This seal keeps rain and water jets (IP55) out of a robot's welded hull, where a removable flat end panel closes on a bulkhead; 100 are needed a year, and each must stand repeated opening for service. Measured from the hull's centre line and underside, the bulkhead's opening is 280 mm wide and 172 mm high with 6 mm corner radii, centred 124 mm up, and both flat faces reach 160 mm to each side and 222 mm up. Four screws, 74 and 108 mm to each side and 19 mm up, pass through 8 mm spacers that hold the faces 4 mm apart, though the welded face may stray by 1 mm. Higher up, two screws at each side hold the panel's folded cheeks to the hull, and four tabs on its top edge hook into slots in the hull's rim, which keep the same gap.

A welded face that strays by 1 mm rules out thin solid rubber: a few screws could not press it into the hollows. Closed-cell EPDM sponge, 6 mm thick, is squeezed to 4 mm. Where the gap is 5 mm it is still squeezed by a sixth, and where it is 3 mm by half.

The ring is cut whole from sheet, so it has no joint to leak. Its inside follows the 280 × 172 mm opening, and its band is 12 mm wide, which makes it 304 × 196 mm outside. The outer corners have an 18 mm radius, 12 more than the inner ones, so the band keeps its width round them.

Its lower edge lies 26 mm up and the spacers end at 23 mm. The screws therefore stay outside the seal, and the sponge needs no holes. The ring is held by a self-adhesive back instead, which sticks to the panel and comes away with it. The upper edge ends at 222 mm, level with the end of the seat.

CAD program (build123d, mm):

```python
"""Panel gasket."""

from functools import cache
from build123d import *

SPONGE_T = 3
SPACER_D = 8
THICK_SPONGE_T = 6
DOORWAY, DOORWAY_Z, PANEL_GASKET_W = (280, 172), 124, 12  # the opening in each bulkhead


def rounded(width, height, radius, at=(0, 0)):
    with BuildSketch() as sketch:
        with Locations(at):
            RectangleRounded(width, height, radius)
    return sketch.sketch


def pad(sketch, start, end, plane=Plane.XY, mode=Mode.ADD):
    extrude(plane.offset(start) * sketch, end - start, dir=plane.z_dir, mode=mode)


def pocket(sketch, start, end, plane=Plane.XY):
    pad(sketch, start, end, plane, Mode.SUBTRACT)


def discs(spots, diameter):
    with BuildSketch() as sketch:
        with Locations(*spots):
            Circle(diameter / 2)
    return sketch.sketch


def holes(spots, diameter, start, end, plane=Plane.XY):
    pocket(discs(spots, diameter), start, end, plane)


def sponge_frame(outside, opening, screws=(), thickness=SPONGE_T):
    """A sponge gasket, with a hole for a spacer at each screw."""
    with BuildPart() as gasket:
        pad(outside, 0, thickness)
        pocket(opening, 0, thickness)
        if screws:
            holes(screws, SPACER_D + 0.2, 0, thickness)
    return gasket.part


def doorway(grow=0):
    return rounded(DOORWAY[0] + 2 * grow, DOORWAY[1] + 2 * grow, 6 + grow, (0, DOORWAY_Z))


@cache
def make_panel_gasket():
    """The panel's own screws lie outside it, in blind nuts. Drawn flat: Y is the height above the hull's underside, and Z runs through the sponge."""
    return sponge_frame(doorway(PANEL_GASKET_W), doorway(), thickness=THICK_SPONGE_T)


result = make_panel_gasket()
```
